Pellets drop to the screw of a moving print head through an upright stainless 304 tube, 30 mm outside and 27 mm inside. Please design the foot that the tube is welded to.

The foot stands on the flat top of the aluminium feed throat. Measured from the tube's axis, the throat's edge is 16 mm away on one side and the wall of the thrust housing 16 mm away on the other. Two M4 threads, 10 mm deep, lie on the middle line between those two sides, 25 mm either way from the axis. Between them the throat's port opens under the foot as an oval, 32 mm long toward those two sides and 25 mm wide, with its middle 2 mm from the axis toward the housing. Pellets are 2 to 5 mm and must find no ledge where foot and tube meet.

The tube carries a cup and a hose, 1.5 kg in all. Allow for 15 N sideways, 300 mm above the throat. The product sells 120 a year.

This is a flat plate, 32 x 66 x 4 mm, that fills the width between the housing and the throat's edge. Its 27 mm hole matches the tube's bore, so the pellets meet no step between the two. The throat's port below is narrower than the hole, and leaves a rim up to 1.3 mm wide on the throat's top. A small pellet can rest there, but the way stays 25 mm wide. The tube stands on top, with 1 mm of plate beside it at the narrowest place for the weld.

The side load makes 15 N x 300 mm = 4.5 N m. Across the narrow way the plate tips over an edge 16 mm from the screws, which pulls each with about 140 N. Between screw and tube wall, 10 mm, that bends the 4 mm plate with about 16 MPa.

The two 4.5 mm holes leave 6.5 mm between an M4 cap head and the tube, enough for a key. Stainless 304 welds to the tube and is polished with it. Laser cutting gives the whole outline and all holes in one step.

CAD program (build123d, mm):

```python
"""Chute plate."""

from build123d import *

Z = Vector(0, 0, 1)
SIDES = (-1, 1)
CLEARANCE = {3: 3.4, 4: 4.5, 5: 5.5, 6: 6.6, 8: 9}
THROAT_RIGHT = 67
HOUSING_W = 70
CHUTE_X = 51
CHUTE_D = 30
CHUTE_WALL = 1.5
CHUTE_PLATE_T = 4
CHUTE_PITCH = 50


def outline(points, plane=Plane.XY):
    """A closed outline through (x, y) or (x, y, corner radius)."""
    with BuildSketch() as s:
        with BuildLine():
            Polyline(*[p[:2] for p in points], close=True)
        make_face()
        for radius in sorted({p[2] for p in points if len(p) > 2 and p[2]}):
            fillet([s.vertices().sort_by_distance((*p[:2], 0))[0] for p in points if p[2:] == (radius,)], radius)
    return plane * s.sketch


def slab(xs, ys, zs, radius=0, mode=Mode.ADD):
    """A rectangle between xs and ys, with round corners, extruded between zs."""
    (x0, x1), (y0, y1) = sorted(xs), sorted(ys)
    extrude(outline([(x0, y0, radius), (x1, y0, radius), (x1, y1, radius), (x0, y1, radius)], Plane.XY.offset(min(zs))), abs(zs[1] - zs[0]), Z, mode=mode)


def boss(points, way, d, length, mode=Mode.ADD):
    with Locations([Plane(Vector(p), z_dir=way) for p in points]):
        Cylinder(d / 2, length, align=(Align.CENTER, Align.CENTER, Align.MIN), mode=mode)


def disc(d, z0, z1, mode=Mode.ADD):
    boss([(0, 0, z0)], Z, d, z1 - z0, mode)


def bore(d, z0, z1):
    disc(d, z0, z1, Mode.SUBTRACT)


def drill(points, way, d, depth):
    """Holes that start at the points. A tapped hole is drawn at its thread's major diameter."""
    boss(points, way, d, depth, Mode.SUBTRACT)


with BuildPart() as p:
    slab((HOUSING_W / 2 - CHUTE_X, THROAT_RIGHT - CHUTE_X), (-CHUTE_PITCH / 2 - 8, CHUTE_PITCH / 2 + 8), (0, CHUTE_PLATE_T), 3)
    bore(CHUTE_D - 2 * CHUTE_WALL, 0, CHUTE_PLATE_T)
    drill([(0, s * CHUTE_PITCH / 2, 0) for s in SIDES], Z, CLEARANCE[4], CHUTE_PLATE_T)

result = p.part
```
